A steel crosshead slides along a ground and polished tube, 20 mm in diameter, as a robot's tool shaft lengthens and shortens by up to 425 mm as it works. Please design the plain bearing between them.

The crosshead is 42 mm tall and has a 23 mm bore with 0.3 mm chamfers at its mouths. Halfway up is a groove, 24 mm in diameter and 3.2 mm wide. The bearing has to stay put without screws or glue and be changed with simple tools once the tube is out. It guides sideways only; the shaft's torque goes through two other tubes. No lubricant is allowed, since food passes underneath, and wash water gets everywhere. If a piece breaks off, people should be able to see it. 150 a year.

Dry running on polished steel, in water, points to acetal. It slides without grease and swells little, and in green a fragment shows against food. The numbers are too small for a mould, so the bush is turned from rod.

A collar 3 mm wide and 23.8 mm across holds it in the crosshead's groove. To pass the 23 mm bore the collar must shrink by 0.8 mm. A slit of 3 mm along one side allows 3/π = 0.95 mm, so the bush can be pinched by hand and snapped in. Once the tube is through, the bush cannot close again, and the collar stays where it is. A slope on one side of the collar helps it in.

The bore is 20.06 mm. That is loose enough to run free, as no torque depends on this fit. The length of 41.4 mm uses nearly the full height of the crosshead, which resists tilting. Small chamfers lead the tube in.

The model, in CadQuery:

```python
"""Centre bush."""

import cadquery as cq

CENTRE_D = 20
GUIDE_D = 16
BUSH_WALL, BUSH_EDGE, BUSH_SLIT = 1.5, 0.3, 3
BUSH_PLAY = {GUIDE_D: 0.03, CENTRE_D: 0.06}  # on the ground tubes; the guide tubes carry the torque
BUSH_COLLAR = 0.4
BUSH_COLLAR_W = 3
UPPER_HEAD_H = 42

tube_d = CENTRE_D
head_h = UPPER_HEAD_H

bore, r, end, c, w = (tube_d + BUSH_PLAY[tube_d]) / 2, tube_d / 2 + BUSH_WALL, head_h / 2 - BUSH_EDGE, BUSH_EDGE, BUSH_COLLAR_W / 2
bush = (
    cq.Workplane("XZ")
    .polyline([(bore + c, -end), (r, -end), (r, -w), (r + BUSH_COLLAR, -w), (r + BUSH_COLLAR, w - 2 * BUSH_COLLAR), (r, w),
               (r, end), (bore + c, end), (bore, end - c), (bore, c - end)])
    .close()
    .revolve(360, (0, 0, 0), (0, 1, 0))
    .cut(cq.Workplane("XY").box(BUSH_SLIT, tube_d, head_h, centered=(True, False, True)))
)

result = bush
```
